On the face of a hose drum the hose must be held down, so that a pull of up to 200 N doesn't reach the air swivel behind it. Datum is the drum's sheet-metal face. The hose is 15 mm rubber and lies along the face. One M5 screw comes through the sheet from behind, 17.5 mm to the side of the hose's centre line, with a nut on your side. The face is flat for 28 mm from the hose's centre line toward the screw, then it rises.

The clamp mustn't cut the hose, and a fitter should be able to change the hose with one spanner and a key. Number needed: 20,000 a year.

A strap that wraps the hose and brings both ends together under the one screw does this with a single stamping. It is soft DC01 strip, 0.91 mm thick and 12 mm wide, pierced, blanked and curled over a mandrel. The pull runs along the hose, so it bends the strap edgewise, with a lever of 17.5 mm to the screw. Across the hole the two legs together have a section modulus of 2 x 0.91 x (12³ - 5.5³) / (6 x 12) = 39.5 mm³, so at 200 N they see 200 x 17.5 / 39.5 = 89 MPa. DC01 yields at 140 MPa or more. The same 3.5 N m tries to turn the strap round its screw, and only the tightened nut holds it, so the pull test must watch for that too.

The loop's inside diameter is 14 mm, so it squeezes the 15 mm hose by 0.5 mm all round. Whether that friction holds the full 200 N is to be tested. The lower leg lies flat on the drum. The upper one bends out above it with a gap of 0.1 mm, which closes as the nut is tightened.

The 5.5 mm hole sits 17.5 mm from the hose's centre, clear of the bend, so it stays round in forming. The legs end at 24 mm, before the face rises, with 3 mm corner radii. Tumbling takes the burrs off the edges that touch the rubber, and powder coat follows.

The model, in CadQuery:

```python
"""Hose clamp. A P-clip; z = 0 is the flange, and the hose runs along y."""

import math
import cadquery as cq

M5_HOLE = 5.5
CLAMP_SCREW_R = 162.5
HOSE_D = 15
CLAMP_T, CLAMP_W, CLAMP_R, CLAMP_BEND_R, CLAMP_GAP, CLAMP_FOOT, CLAMP_CORNER_R, CLAMP_HOSE_R = 0.91, 12, HOSE_D / 2 - 0.5, 1, 0.1, 24, 3, 145

outer, upper = CLAMP_R + CLAMP_T, CLAMP_T + CLAMP_GAP
bend = CLAMP_BEND_R + CLAMP_T
diagonal = math.sqrt(0.5)

clamp = (
    cq.Workplane("XZ")
    # lower flange
    .moveTo(0, 0)
    .lineTo(CLAMP_FOOT, 0)
    .lineTo(CLAMP_FOOT, CLAMP_T)
    .lineTo(0, CLAMP_T)
    # inside of the loop
    .threePointArc((-CLAMP_R * diagonal, outer + CLAMP_R * diagonal), (CLAMP_R, outer))
    # upper flange
    .lineTo(CLAMP_R, upper + bend)
    .tangentArcPoint((bend, -bend))
    .lineTo(CLAMP_FOOT, upper)
    .lineTo(CLAMP_FOOT, upper + CLAMP_T)
    .lineTo(outer + CLAMP_BEND_R, upper + CLAMP_T)
    .tangentArcPoint((-CLAMP_BEND_R, CLAMP_BEND_R))
    .lineTo(outer, outer)
    # outside of the loop
    .threePointArc((-outer * diagonal, outer + outer * diagonal), (0, 0))
    .close()
    .extrude(CLAMP_W / 2, both=True)
    .edges("|Z")
    .edges(">X")
    .fillet(CLAMP_CORNER_R)
)

screw_hole = (
    cq.Workplane("XY", origin=(CLAMP_SCREW_R - CLAMP_HOSE_R, 0, 0))
    .circle(M5_HOLE / 2)
    .extrude(outer, both=True)
)

result = clamp.cut(screw_hole)
```
